The shaft carries a toy's out-of-balance tail. Datum: x = 0 at the gearbox's nose, positive to the tail.

It runs in two plain plastic bearings, 1.2 mm bore, at x 0 to 1.1 and 31.2 to 32.7. Three plastic pieces are pressed on it:
- a cap in front, bore 0.985 mm, filling x −5.4 to −2.1;
- a gear, bore 0.97 mm, 2.4 mm long, front face at x 24.3, put on from the rear; its bore opens to 1.27 mm at that face;
- a hub, bore 0.885 mm, filling x 33.3 to 36.6.

The tail pulls sideways with 0.5 N at x 40.8, turning at up to 3,800 rpm. When a child unplugs it, up to 20 N pulls the shaft rearward; the gear then meets a rib of the housing and must not shift. The toy may get damp. Make 200,000 a year.

At 200,000 a year a plain wire part with one bump is work for a header, not a lathe. I take 1.0 mm stainless wire, 42 mm long, which needs no plating.

The 20 N pull is the hard case, since a press fit in acetal could creep along the shaft. A collar, 1.6 mm across and 0.5 mm long, is upset just in front of the gear. It bears on a ring of 0.74 mm², so the acetal sees 27 MPa and the gear cannot move.

The gear has to pass the hub's seat on its way in, so the last 3.3 mm are thinned to 0.9 mm. Bending there is 0.5 N × 7.5 mm = 3.7 N·mm, or about 50 MPa, low for this steel.

Both ends are chamfered by 0.15 mm for pressing. The three seats get a rolled knurl, which is drawn plain. The hub's seat carries the 20 N alone, so it needs a pull test.

CAD program (CadQuery, mm):

```python
"""Output shaft."""

import cadquery as cq

GEAR_X = 24.3
SHAFT_D, SHAFT_LENGTH, SHAFT_CHAMFER = 1.0, 42.0, 0.15
SHAFT_SEAT = 3.3
SHAFT_COLLAR_D, SHAFT_COLLAR = 1.6, 0.5  # the gear is pressed up to this collar, which takes the pull when the tail is drawn off
SHAFT_END_D = 0.9  # the hub's seat, 0.95 over its knurl, passes freely through the gear
CAP_X = -2.1
SHAFT_X = CAP_X - SHAFT_SEAT
HUB_X = SHAFT_X + SHAFT_LENGTH - SHAFT_SEAT


def shaft_profile():
    """Radius and height of each corner: the collar for the gear, and the thinner seat for the hub.

    Height is z, from the shaft's front end (x = -5.4 in the brief) toward the tail.
    """
    r, end, collar, c = SHAFT_D / 2, SHAFT_END_D / 2, SHAFT_COLLAR_D / 2, SHAFT_CHAMFER
    gear, hub = GEAR_X - SHAFT_X, HUB_X - SHAFT_X
    return [
        (0, 0), (r - c, 0), (r, c),
        (r, gear - SHAFT_COLLAR - c), (collar, gear - SHAFT_COLLAR), (collar, gear), (r, gear),
        (r, hub - c), (end, hub), (end, SHAFT_LENGTH - c), (end - c, SHAFT_LENGTH), (0, SHAFT_LENGTH)]


shaft = (
    cq.Workplane("XZ")
    .polyline(shaft_profile())
    .close()
    .revolve(360, (0, 0, 0), (0, 1, 0))
)

result = shaft
```
